A drone's flight cell, 17 mm wide, 5 mm thick and 6.3 g, slides tail first into a nylon sleeve until a latch snaps up in front of it. Behind the tail we need something soft that takes up the play and starts the cell outward when the latch is released.

Measured from the cell's centre plane, two flat stops face the tail from 5.6 to 8.9 mm on either side. Each is 5.6 mm high, and 1.5 mm remains between stop and cell. The space between the stops is for a fingertip and must stay open. The push on the cell should be about 2 N in total, and the piece must stay in place when the cell is out. Use is indoors at 15 to 30 °C, with frequent cell changes. Two per craft, ten a year.

One pad on each stop leaves the finger space free, so each has to push with 1 N. Solid rubber is too stiff: at 2 MPa modulus, a quarter squeezed, a pad this size would push with about 7 N on the 14 mm² that the cell covers.

I choose self-adhesive microcellular polyurethane foam, in a firm grade that gives about 70 kPa at a quarter squeezed; common open-cell foam gives only a few kPa. A pad of 3.2 × 5.4 mm has 17 mm², but the cell ends 8.5 mm from its centre plane and lies on the sleeve's floor, so it covers only 2.85 × 4.9 mm of the pad. On these 14 mm² the pad pushes with 1.0 N. It also fills the stop, with 0.1 mm to spare across and 0.2 mm in height. The free thickness is 2 mm, which the 1.5 mm gap squeezes by that quarter.

The outline is a plain rectangle with 0.5 mm corners, laser-cut from sheet. Ten a year would never pay for a cutting die.

CAD program (CadQuery, mm):

```python
"""Cell pad. Soft self-adhesive foam on each of the sleeve's stops, drawn at its free thickness; squeezed 25 %, the two hold the cell against the latch with about 2 N.
The origin is the middle of the glued face, 7.25 mm from the cell's centre plane; x runs across the stop, y along its height and z toward the cell."""

import cadquery as cq

PAD_WIDTH = 3.2
PAD_LENGTH = 5.4
PAD_CORNER = 0.5
PAD_THICK = 2

pad = (
    cq.Workplane("XY")
    .rect(PAD_WIDTH, PAD_LENGTH)
    .extrude(PAD_THICK)
    .edges("|Z")
    .fillet(PAD_CORNER)
)

result = pad
```
